The worm of a lifting drive pushes along its shaft with up to 944 N, and at one end something must hold its bearing in the case. That is this part.

Datum: the worm's axis, at the case's end face. The face is 40 mm wide and runs from 28.75 mm above the axis to 23.25 below; it is flat but for its lower edge, which has a 2 mm round. It has four M3 threads, 6.5 mm deep: 16 mm to each side, at 22.5 above and at 18.5 below. The bearing lies in a 26 mm bore. A shim ring, 19 mm inside and 26 outside, fills the last millimetre and ends flush with the face. The shaft turns, and its end stops 1 mm inside the face.

The case is full of grease, which should stay there. The part comes off whenever the shim is changed to set the end play. Four a year.

The shim and the case's face are flush, so a flat plate can press on both, and no spigot is needed. It is laser-cut from 3 mm 5052-H32 sheet, the cheapest way to four flat plates a year.

For the thickness I take the plate as a beam between its upper and lower screws, 41 mm apart. The upper pair takes 944 x 18.5 / 41 = 426 N, about 15 mm from where the shim pushes, which gives 6.4 N m. Over 39.6 x 3² / 6 = 59 mm³ that is about 110 MPa, below this sheet's yield of some 190.

The outline, 49 x 39.6 mm with 3 mm corners, stays just inside the case's end; only its lowest 1.25 mm stands over the round, below the screw holes. The middle has no hole, so the plate also closes the bore against grease, and the shaft's end clears it by 1 mm. Four 3.4 mm holes take the screws.

The model, in CadQuery:

```python
"""Bearing retainer. The origin is the worm's axis at the case's end face; x points up, and z out of the case."""

import cadquery as cq

CLEAR = {3: 3.4, 4: 4.5}
CASE_W = 40
FLANGE_H = 49
FLANGE_RISE = 2
RETAINER_T = 3

retainer = (
    cq.Workplane("XY", origin=(FLANGE_RISE, 0, 0))
    .rect(FLANGE_H, CASE_W - 0.4)
    .extrude(RETAINER_T)
    .edges("|Z")
    .fillet(3)
    .faces(">Z")
    .workplane(origin=(FLANGE_RISE, 0, 0))
    .rarray(41, 32, 2, 2)
    .hole(CLEAR[3])
)

result = retainer
```
